- Closes the rear half of a carrier's top, over battery and wiring.
- Datum: the lift's axis; x to the rear.
- Body edge: 810 wide where the sides end, narrowing slightly, rear edge at x = 565, corner radius 100. The front half meets it at x = 0.
- Frame: M4 threads at x = 380, y = ±320 and x = 532, y = ±200. Rails below leave a span of 192 mm between them.
- A skirt moves up and down through the deck: it reaches to x = 285.5 and y = ±206.5, with corners cut by 20 at 45°.
- A lifting plate hangs over it to x = 340 and y = ±340, 7 mm above the cover's seat. The cover must come off with that plate in place.
- Load: an 80 kg person sitting near the rear. 300 a year.

To come off under the plate, the cover has to be flat, thin and open towards the front. So it is a U-shaped sheet that slides out to the rear, with all four screws beyond the plate's edge, where a driver reaches them.

Two millimetres of 5052 aluminium leaves 5 mm below the plate, enough to lift it off its seat and draw it back. Somebody who sits over the 192 mm span, spread over 300 mm, bends it with about 19 N m on 200 mm³, or 94 MPa. That is about half of what the alloy stands.

The cut-out follows the skirt with 5 mm of air all round. The holes are 5.5 mm for M4 screws, so the welded frame's errors don't matter. The cover stops 0.5 mm short of the middle, which makes a 1 mm seam with the other half. It is laser-cut, its edges are broken by 0.3 mm for the hands that lift it, and it is powder-coated.

CAD program (CadQuery, mm):

```python
"""Rear cover."""

import math
import cadquery as cq

LENGTH, WIDTH = 1180, 860
CORNER = 125
CHAMFER = 25
SEAM, GAP = 375, 1  # between side panels and end shells
COVER_T = 2
DRAFT = 3  # the shells' wings leave the forming tool
EDGE_BREAK = 0.3  # on the cut edges of the large plates and panels, except small round holes
DECK_GAP = 5  # all round the lift's guard, under the lifting plate
CLEAR = {3: 3.4, 4: 4.5, 5: 5.5, 6: 6.6, 8: 9, 10: 11, 12: 13.5, 16: 17.5}
STRINGER_Y = 320
END_RAIL_X = 532
PLATFORM_NOSE, PLATFORM_TAIL, PLATFORM_SIDE = 250, 284, 205
GUARD_T = 1.5
GUARD_CORNER = 20
GUARD_X, GUARD_L, GUARD_W = (PLATFORM_NOSE - PLATFORM_TAIL) / 2, PLATFORM_NOSE + PLATFORM_TAIL + 2 * GUARD_T, 2 * (PLATFORM_SIDE + GUARD_T)

END_RAIL_HOLE, DECK_ARM_HOLE = 200, 380  # clear of the lifting plate: the covers slide out from under it
COVER_HOLES = [
    (END_RAIL_X, END_RAIL_HOLE),
    (END_RAIL_X, -END_RAIL_HOLE),
    (DECK_ARM_HOLE, STRINGER_Y),
    (DECK_ARM_HOLE, -STRINGER_Y),
]


def cover_blank():
    """The body's end seen from above, carried on past the seam to the middle of the body."""
    draft, r = math.radians(DRAFT), CORNER - CHAMFER
    flat = WIDTH / 2 - CORNER / math.cos(draft) - (LENGTH / 2 - CORNER - SEAM) * math.tan(draft)
    front, end, centre = GAP / 2, LENGTH / 2 - CHAMFER, LENGTH / 2 - CORNER
    x, y = centre + r * math.sin(draft), flat + r * math.cos(draft)
    wide = y + (x - SEAM) * math.tan(draft)
    middle = (math.pi / 2 - draft) / 2
    mid_x, mid_y = centre + r * math.cos(middle), flat + r * math.sin(middle)
    return (
        cq.Workplane("XY")
        .moveTo(front, -wide)
        .lineTo(SEAM, -wide)
        .lineTo(x, -y)
        .threePointArc((mid_x, -mid_y), (end, -flat))
        .lineTo(end, flat)
        .threePointArc((mid_x, mid_y), (x, y))
        .lineTo(SEAM, wide)
        .lineTo(front, wide)
        .close()
        .extrude(COVER_T)
    )


def deck_opening():
    x, y, c = GUARD_L / 2, GUARD_W / 2, GUARD_CORNER
    return (
        cq.Workplane("XY")
        .polyline([
            (x, y - c), (x - c, y), (c - x, y), (-x, y - c),
            (-x, c - y), (c - x, -y), (x - c, -y), (x, c - y),
        ])
        .close()
        .offset2D(DECK_GAP, "arc")
        .extrude(COVER_T)
    )


guard_x = -GUARD_X

result = (
    cover_blank()
    .cut(deck_opening().translate((guard_x, 0, 0)))
    .faces("|Z")
    .edges()
    .chamfer(EDGE_BREAK)
    .faces(">Z")
    .workplane(origin=(0, 0, 0))
    .pushPoints(COVER_HOLES)
    .hole(CLEAR[5])
)
```
